This propeller turns on a flooded electric motor inside a duct. It is the right-handed one: turning anticlockwise as seen from the nose, it pushes toward the nose.

Datum: the closed end of the motor's bell is z = 0, z toward the nose.
- Bell: 35 mm across, from z = 0 to 24.5. Its closed end has two M3 threads 18 mm apart, and four 4 mm vents on an 8 mm radius, 60 degrees from the threads' line.
- Duct bore at the blades: 82.4 mm.
- Fixed cones, 39 mm across, end at z = -6 and begin again at z = 25.5.
- 3000 rpm at 0.25 N m; about 27 N of thrust expected.
- Must also push well in reverse.
- Air must escape from the bell.
- 100 a year.

Three blades on a cup that slips over the bell use the space already there. The cup is 39 mm across, flush with the cones, and has 0.15 mm of radial play on the bell. Two M3 screws through its 3 mm end hold it, and four 4 mm holes continue the bell's vents.

The blades reach 80 mm, which leaves 1.2 mm to the duct. Their pitch is 62 mm at every radius. The section is two equal arcs, so it works alike both ways.

Sintered PA12 forms twisted blades without a mould. Both edges are rounded to 0.5 mm radius, thick enough for the powder to form. Near the cup a blade is about 28 mm wide and 2.7 mm thick. Its 9 N share of thrust, acting 10 mm out, gives about 6 MPa.

The part in build123d (millimetres):

```python
"""Right propeller. Here the closed end of the motor's bell lies at z = 14.5, not at 0; z is toward the nose."""

import math
from build123d import *

SIDES = (1, -1)  # signs for a blade section's two faces and two edges
CLEAR = {2.5: 2.9, 3: 3.4, 4: 4.5, 5: 5.5, 6: 6.6}  # clearance holes
HUB_R = 19.5
BELL_R = 17.5
BELL_Z = 14.5
BELL_TOP = 39
PROP_R, PROP_PITCH, PROP_CAP, PROP_SCREW_X, BLADE_Z = 40, 62, 3, 9, 23
BLADE = [(15, 23, 2.8), (27, 33, 2.4), (40.5, 24, 1.8)]  # radius, chord, thickness
BLADE_EDGE = 0.5  # radius of both edges; the powder bed forms no wall under 0.8
BELL_VENT = 4
BELL_VENT_R = 8
BELL_VENT_ANGLES = (60, 120, 240, 300)
UP = (Align.CENTER, Align.CENTER, Align.MIN)
BELL_VENTS = [polar(BELL_VENT_R, a) for a in BELL_VENT_ANGLES]


def blade_section(chord, thick):
    """Two arcs that run into a round edge at each end; it pushes alike both ways."""
    nose = chord / 2 - BLADE_EDGE
    r = (nose ** 2 + thick ** 2 / 4 - BLADE_EDGE ** 2) / (thick - 2 * BLADE_EDGE)
    x, y = nose * r / (r - BLADE_EDGE), (r - thick / 2) * BLADE_EDGE / (r - BLADE_EDGE)
    with BuildSketch() as face:
        with BuildLine():
            for s in SIDES:
                ThreePointArc((s * x, s * y), (0, s * thick / 2), (-s * x, s * y))
                ThreePointArc((-s * x, s * y), (-s * chord / 2, 0), (-s * x, -s * y))
        make_face()
    return face.sketch


def make_left_propeller():
    """Three blades of even pitch on a cup that slips over the rotor; its vents lie over the bell's, either way round."""
    with BuildPart() as blade:
        for r, chord, thick in BLADE:
            with BuildSketch(Plane.YZ.offset(r)):
                with Locations((0, BLADE_Z)):
                    add(blade_section(chord, thick), rotation=-math.degrees(math.atan(PROP_PITCH / (2 * math.pi * r))))
        loft()
        Cylinder(PROP_R, 4 * BLADE_Z, rotation=(0, 0, 180), mode=Mode.INTERSECT)
    with BuildPart() as prop:
        with Locations((0, 0, BELL_Z - PROP_CAP)):
            Cylinder(HUB_R, BELL_TOP - BELL_Z + PROP_CAP, rotation=(0, 0, 60), align=UP)
        with PolarLocations(0, 3):
            add(blade.part)
        with Locations((0, 0, BELL_Z)):
            Cylinder(BELL_R + 0.15, BELL_TOP, rotation=(0, 0, 60), align=UP, mode=Mode.SUBTRACT)
        with GridLocations(2 * PROP_SCREW_X, 0, 2, 1):
            Hole(CLEAR[3] / 2)
        with Locations(*BELL_VENTS):
            Hole(BELL_VENT / 2)
    return prop.part


with BuildPart() as prop:
    add(make_left_propeller().mirror(Plane.XZ))

result = prop.part
```
